The front of a floor robot stands on two wheels that can turn endlessly about an upright axis. This piece carries their axle and gears. Datum: the upright axis at floor level.

1. Above: a bearing of 8.25 mm bore from z = 32 to 37.8, and under it a washer 1.2 mm thick. Well round the drive: 46.4 mm wide.
2. A 3 mm drive shaft comes down the axis; its upper end turns in the gearbox's lid, at z = 45.5 to 52. Its acetal pinion's hub, 6 mm wide, thrusts upward at z = 25.
3. Axle along x at z = 14, laid in from below. On the +x side it is 3 mm thick, on the -x side it runs in a 6.2 mm sleeve. A 15 mm gear turns between, with its hub face at x = 8.9.
4. Wheels: 28 mm across, inner faces at x = ±10.9.
5. A cap closes the gears at z = 5.5. It offers slots 6.8 mm wide, with catch edges at y = ±16.6, z = 7.3.
6. Loads: 3.6 N of weight, 0.8 N of push at the floor.
7. 100,000 a year.

The upper bearing, the drive shaft, the pinion and the axle all rub on this piece, so I mould it in acetal, which needs little grease. The pinion is acetal too, and that pair wears and squeaks when dry, so the face where they meet must be greased at assembly.

A 40 mm disc, 1.8 mm thick, lies at z = 29 to 30.8, just 1 mm above the wheels. The washer rests on it. An 8 mm journal rises to z = 38. The push at the floor tips it with 0.8 x 35 = 28 N mm, about 5 N at each end of the bearing. The drive shaft runs through the journal's whole length and steadies it too.

Under the disc a case surrounds the gears. Its cheeks hold the upper halves of the axle's bearings, 3.25 and 6.45 mm wide, open downward so that the axle drops in. The weight presses the axle into them. A boss inside takes the pinion's thrust, recessed round the shaft so that only a ring rubs.

Two hooks, 6 mm wide, catch the cap. Notches in the disc above them let the mould form the barbs.

The model, in CadQuery:

```python
"""Swivel."""

from math import radians, tan
import cadquery as cq

BODY_R = 115
INNER_WALL = 1.8
THIN_WALL = 1.5
DRAFT, RIB_DRAFT = 1, 0.6
SWIVEL_D = 40
WHEEL_D = 28
WHEEL_X = 14
HUB_D = 6.4
AXLE_Z = WHEEL_D / 2
SHAFT_D = 3
RUN = 0.25
GEAR_RUN = 0.12
CAP_Z, CHEEK_X, SWIVEL_TOP = 4, 8.9, 30.8
CHEEK_RELIEF = 0.15  # end room for the axle, off the -x side of both cheeks, so that the bevel teeth go no deeper
GATE_ROOM = 0.6
GATE_RELIEF_D = 5
HOOK_Y, HOOK_W, HOOK_Z, HOOK_BARB = 16.5, 6, 7.2, 0.6
SLEEVE_D = 6.2
JOURNAL_D, JOURNAL_TOP = 8, 38


def lean(height, draft=DRAFT):
    """How far a drafted face moves over a height."""
    return height * tan(radians(draft))


def plan(x0, x1, y, r=0):
    """A rectangle from x0 to x1, y to each side of the x axis, with its corners rounded by r."""
    sketch = cq.Sketch().push([((x0 + x1) / 2, 0)]).rect(x1 - x0, 2 * y).reset()
    return sketch.vertices().fillet(r).reset() if r else sketch


def stand(sketch, z0, z1, draft=DRAFT):
    """Draws a sketch from z0 up or down to z1; it narrows by the draft on the way."""
    plane = cq.Plane(origin=(0, 0, z0), xDir=(1, 0, 0), normal=(0, 0, 1 if z1 > z0 else -1))
    return cq.Workplane(plane).placeSketch(sketch).extrude(abs(z1 - z0), taper=draft)


def peg(z0, z1, d, draft=DRAFT):
    """A round pin or hole, d across at z0, that narrows toward z1."""
    height = abs(z1 - z0)
    way = cq.Vector(0, 0, 1 if z1 > z0 else -1)
    return cq.Solid.makeCone(d / 2, d / 2 - lean(height, draft), height, cq.Vector(0, 0, z0), way)


BEVEL_PINION_END = 11
SHAFT_BEARING = AXLE_Z + BEVEL_PINION_END + 0.05  # the pinion's thrust holds its hub on this face
CAP_TOP, SWIVEL_UNDER, CHEEK_Y = CAP_Z + THIN_WALL, SWIVEL_TOP - INNER_WALL, 11.5
AXLE_BEARINGS = [(1, SHAFT_D + RUN), (-1, SLEEVE_D + RUN)]  # side, width

out = CHEEK_X + INNER_WALL
swivel = (
    cq.Workplane("XY", origin=(0, 0, SWIVEL_UNDER))
    .circle(SWIVEL_D / 2)
    .extrude(INNER_WALL)
    .union(peg(SWIVEL_TOP, JOURNAL_TOP, JOURNAL_D, RIB_DRAFT))
    .faces(">Z")
    .edges()
    .chamfer(0.4)
)

# Case round the bevel gears, with the upper halves of the axle's bearings.
case = plan(CHEEK_RELIEF - out - 0.2, out + 0.2, CHEEK_Y, 2)
room = plan(-CHEEK_X - 0.15, CHEEK_X + 0.15 + CHEEK_RELIEF, CHEEK_Y - 1.6, 0.6)
swivel = swivel.union(stand(case, SWIVEL_UNDER, CAP_TOP, RIB_DRAFT))
swivel = swivel.cut(stand(room, CAP_TOP, SWIVEL_UNDER, RIB_DRAFT))
for side, d in AXLE_BEARINGS:
    seat = cq.Workplane("YZ", origin=(0, 0, AXLE_Z)).circle(d / 2).extrude(side * WHEEL_X)
    slot = (
        cq.Workplane("YZ")
        .polyline([(d / 2 + 0.3, CAP_TOP), (d / 2, AXLE_Z), (-d / 2, AXLE_Z), (-d / 2 - 0.3, CAP_TOP)])
        .close()
        .extrude(side * WHEEL_X)
    )
    swivel = swivel.cut(seat).cut(slot)

# The upright shaft bears from its pinion to the journal's top, and so steadies the swivel from the gearbox's lid.
shaft_hole = SHAFT_D + GEAR_RUN
gate_relief = cq.Workplane("XY", origin=(0, 0, SHAFT_BEARING)).circle(GATE_RELIEF_D / 2).extrude(GATE_ROOM)
swivel = (
    swivel.union(peg(SWIVEL_UNDER, SHAFT_BEARING, HUB_D + 0.4))
    .cut(peg(JOURNAL_TOP, SHAFT_BEARING, shaft_hole + 2 * lean(JOURNAL_TOP - SHAFT_BEARING, RIB_DRAFT), RIB_DRAFT))
    .cut(gate_relief)
    .cut(peg(SHAFT_BEARING + GATE_ROOM, SHAFT_BEARING + GATE_ROOM + 0.3, shaft_hole + 0.6, 45))
)

# hooks for the cap, under notches that let the mould reach their barbs
hook = [(HOOK_Y - 1.8, SWIVEL_UNDER), (HOOK_Y - 0.25, SWIVEL_UNDER), (HOOK_Y, HOOK_Z), (HOOK_Y + HOOK_BARB + 0.1, HOOK_Z),
        (HOOK_Y + HOOK_BARB + 0.1, HOOK_Z - 0.6), (HOOK_Y - 0.4, HOOK_Z - 2.6), (HOOK_Y - 1.45, HOOK_Z - 2.6)]
leg = (
    cq.Workplane("YZ")
    .polyline(hook)
    .close()
    .extrude(HOOK_W, both=True)
    .intersect(stand(plan(-HOOK_W / 2 - 0.25, HOOK_W / 2 + 0.25, BODY_R), SWIVEL_UNDER, CAP_Z, RIB_DRAFT))
)
notch_y0, notch_y1 = HOOK_Y - 0.25, SWIVEL_D
notches = (
    cq.Workplane("XY", origin=(0, 0, SWIVEL_UNDER))
    .pushPoints([(0, s * (notch_y0 + notch_y1) / 2) for s in (1, -1)])
    .rect(HOOK_W + 0.6, notch_y1 - notch_y0)
    .extrude(INNER_WALL)
)
swivel = swivel.union(leg).union(leg.mirror("XZ")).cut(notches)

result = swivel
```
